Chest and shoulders of a waiter robot, a visible hollow shell around a steel mast. Datum: mast axis at the waist seat, x left, y back, z up, in mm.
- Waist: stands on a skirt with a 116 × 108 opening centred at y 4; M5 screws at (±67, −25), (±25, 67). The seat itself may lie 9 low or 12 high.
- Arms: 25.4 square steel stubs, fixed to the mast, leave sideways at y 38, z 301. The arms' flat faces stand at x ±134.
- Chest: tablet 262 × 174, VESA 75, centred at (0, −82, 302), leaning back 36°, lead behind it.
- Back, y 104: panel body 121 × 77 at z 263, M3 screws 128 × 84; three 22 buttons at z 175, 42 apart.
- Neck: seat at z 383, M4 screws at y 6 and 58. Arm bolts at x ±12 and ±42, y 38 are tightened through it.
- No tray load. 150 a year.

It is a closed, rounded form that carries only head, neck and screens and takes a shove by hand, so I rotomould it in PA6 with a 4 mm wall: one piece, no bonded seam, and a mould that suits 150 a year.

Everything that mounts gets a flat in the curved skin: waist, neck, back, both flanks and the leaning chest. The openings are routed and the holes drilled afterwards, so they don't depend on the moulding's accuracy.

PA6 varies from about 1% short to 1.4% long. Over 301 mm that adds 3 or 4 mm to the seat's own error, so a stub may lie 12 mm high or 16 mm low in its hole. The armholes are therefore 38 × 60 mm, which leaves 17 mm above and below. The flanks stand at ±132, 2 mm clear of the arms.

The neck opening, 108 × 36 mm, shows all four arm bolts. Holes suit M5 rivet nuts at the waist and heat-set inserts at neck and panel.

The part in CadQuery (millimetres):

```python
"""Torso. Its heights count from the floor: the waist seat, the brief's z = 0, lies at z = 885."""

import math
import cadquery as cq

SHELL = 4
WAIST_Z = 885
WAIST_OPENING = (116, 108, 20)
WAIST_OPENING_Y = 4
WAIST_SCREWS = [(-67, -25), (67, -25), (-25, 67), (25, 67)]
RIVET_NUTS = {5: (7, 10, 1, 14.5, 5.6, 9), 6: (9, 13, 1.5, 16.5, 7.2, 10)}  # hole, head, head height, length, neck bore, neck length
TORSO = [
    (872, -93, 46, -80, 80, -46, 93, 0, 80, 46, 46, 80, 93),
    (WAIST_Z, -88, 44, -76, 76, -44, 88, 0, 76, 44, 44, 76, 88),
    (912, -82, 43, -71, 74, -40, 85, 2, 74, 45, 43, 75, 86),
    (960, -85, 49, -74, 82, -40, 93, 5, 82, 50, 48, 82, 92),
    (1015, -96, 58, -85, 95, -42, 105, 10, 94, 60, 56, 95, 104),
    (1060, -118, 66, -108, 103, -48, 112, 16, 102, 68, 62, 104, 112),
    (1095, -135, 72, -125, 110, -48, 118, 22, 109, 72, 66, 108, 116),
    (1120, -136, 74, -124, 116, -42, 126, 28, 116, 75, 69, 109, 117),
    (1150, -118, 76, -102, 127, -22, 144, 34, 129, 80, 74, 109, 117),
    (1186, -91, 76, -74, 134, -12, 160, 38, 134, 88, 76, 108, 114),
    (1215, -68, 76, -52, 134, -4, 158, 38, 134, 80, 76, 103, 109),
    (1236, -50, 70, -35, 122, 1, 140, 37, 122, 73, 70, 97, 103),
    (1254, -35, 51, -25, 86, 2, 99, 34, 86, 66, 51, 88, 95),
    (1268, -24, 33, -16, 57, 4, 66, 32, 57, 60, 33, 80, 88),
    (1277, -17, 23, -10, 40, 8, 46, 32, 40, 56, 23, 74, 81)]
COLLAR_Z, COLLAR_Y = 1268, 32
COLLAR_OPENING = (108, 36, 17)  # with the neck unscrewed, the arm bolts are reached through it
COLLAR_SCREWS = [(0, 6), (0, 58)]
ARMHOLE_X = 134
ARM_GAP = 2  # between torso and arm, so that the shell can grow
FLANK_X = ARMHOLE_X - ARM_GAP
SHOULDER_Y, SHOULDER_Z = 38, 1186
ARMHOLE = (38, 60, 8)  # 17 of play above and below the stub
TABLET_AT = (0, -82, 1187)
TABLET_LEAN = 36
VESA, TABLET_LEAD_HOLE = 75, 20  # VESA 75 face
BACK_Y = 104
PANEL_Z = 1148
PANEL_OPENING = (122, 78, 9)
PANEL_SCREWS = (128, 84)
BUTTON_Z, BUTTON_PITCH, BUTTON_HOLE = 1060, 42, 22.5  # IEC 60947 22 mm holes


def polar(r, degrees):
    return r * math.cos(math.radians(degrees)), r * math.sin(math.radians(degrees))


def even(rows, count):
    """Rows at even steps, on curves that pass through the given ones and never overshoot them."""
    steps = [math.dist(a, b) for a, b in zip(rows, rows[1:])]
    rates = [[(v - u) / h for u, v in zip(a, b)] for a, b, h in zip(rows, rows[1:], steps)]
    slopes = [rates[0], *([2 * p * q / (p + q) if p * q > 0 else 0 for p, q in zip(a, b)] for a, b in zip(rates, rates[1:])), rates[-1]]
    out = []
    for i in range(count):
        s, k = i * sum(steps) / (count - 1), 0
        while k < len(steps) - 1 and s > steps[k]:
            s, k = s - steps[k], k + 1
        t, h = s / steps[k], steps[k]
        out.append([(1 + 2 * t) * (1 - t) ** 2 * a + t * (1 - t) ** 2 * h * p + t * t * (3 - 2 * t) * b + t * t * (t - 1) * h * q
                    for a, b, p, q in zip(rows[k], rows[k + 1], slopes[k], slopes[k + 1])])
    return out


def ring(points):
    """A smooth closed outline."""
    edge = cq.Edge.makeSpline([cq.Vector(p) for p in points], periodic=True, parameters=list(range(len(points) + 1)))
    return cq.Wire.assembleEdges([edge])


def lining(solid, wall, around, along):
    """Rows of points that lie one wall inside a loft's skin."""
    skin = max(solid.Faces(), key=lambda f: f.Area())
    u0, u1, v0, v1 = skin._uvBounds()
    rows = []
    for v in along:
        row = []
        for i in range(around + 1):
            normal, point = skin.normalAt(u0 + (u1 - u0) * i / around, v0 + (v1 - v0) * v)
            row.append(point - normal.normalized() * wall)
        rows.append(row)
    return rows


WAIST = cq.Plane((0, WAIST_OPENING_Y, WAIST_Z), (1, 0, 0), (0, 0, 1))
COLLAR = cq.Plane((0, COLLAR_Y, COLLAR_Z), (1, 0, 0), (0, 0, 1))
FLANKS = [cq.Plane((side * FLANK_X, SHOULDER_Y, SHOULDER_Z), (0, side, 0), (side, 0, 0)) for side in (1, -1)]
CHEST = cq.Plane(TABLET_AT, (1, 0, 0), (0, *polar(1, 180 - TABLET_LEAN)))
BACK = cq.Plane((0, BACK_Y, PANEL_Z), (-1, 0, 0), (0, 1, 0))


def torso_loft():
    outlines = []
    for z, front, *sides, back in even(TORSO, 34):
        half = list(zip(sides[::2], sides[1::2]))
        outlines.append(ring([(0, back, z), *((-x, y, z) for x, y in half[::-1]), (0, front, z), *((x, y, z) for x, y in half)]))
    return cq.Solid.makeLoft(outlines)


def torso_body(wall=0):
    """The torso as a full body with its flat seats, or what lies one wall inside it."""
    flowing = torso_loft()
    if wall:
        rows = lining(flowing, wall, 36, [k / 33 for k in range(34)])
        for k in (0, -1):
            rows[k] = [cq.Vector(p.x, p.y, rows[k][0].z) for p in rows[k]]
        flowing = cq.Solid.makeLoft([ring(row[:-1]) for row in rows])
    before_chest = cq.Workplane(CHEST).workplane(offset=-wall).rect(600, 1000).extrude(400)
    body = (
        cq.Workplane("XY", origin=(0, BACK_Y - wall - 300, WAIST_Z + wall))
        .box(2 * (FLANK_X - wall), 300, COLLAR_Z - WAIST_Z - 2 * wall, centered=(True, False, False))
        .cut(before_chest)
        .intersect(cq.Workplane(obj=flowing))
    )
    if wall:
        body = body.faces("<Z").edges().chamfer(0.3 * wall)
    return body


torso = torso_body().cut(torso_body(SHELL))

for at, (width, height, radius) in ((WAIST, WAIST_OPENING), (COLLAR, COLLAR_OPENING), (BACK, PANEL_OPENING), *((flank, ARMHOLE) for flank in FLANKS)):
    outline = cq.Sketch().rect(width, height).vertices().fillet(radius)
    torso = torso.cut(cq.Workplane(at).placeSketch(outline).extrude(SHELL + 1, both=True))

DRILL = SHELL + 2
buttons = [(k * BUTTON_PITCH, BUTTON_Z - PANEL_Z) for k in (-1, 0, 1)]
torso = (
    torso
    .cut(cq.Workplane("XY", origin=(0, 0, WAIST_Z)).pushPoints(WAIST_SCREWS).circle(RIVET_NUTS[5][0] / 2).extrude(DRILL, both=True))
    .cut(cq.Workplane(CHEST).rarray(VESA, VESA, 2, 2).circle(4.5 / 2).extrude(DRILL, both=True))
    .cut(cq.Workplane(CHEST).circle(TABLET_LEAD_HOLE / 2).extrude(DRILL, both=True))
    .cut(cq.Workplane(BACK).rarray(*PANEL_SCREWS, 2, 2).circle(4 / 2).extrude(DRILL, both=True))  # M3 heat-set inserts
    .cut(cq.Workplane("XY", origin=(0, 0, COLLAR_Z)).pushPoints(COLLAR_SCREWS).circle(5 / 2).extrude(DRILL, both=True))  # M4 heat-set inserts
    .cut(cq.Workplane(BACK).pushPoints(buttons).circle(BUTTON_HOLE / 2).extrude(DRILL, both=True))
)

result = torso
```
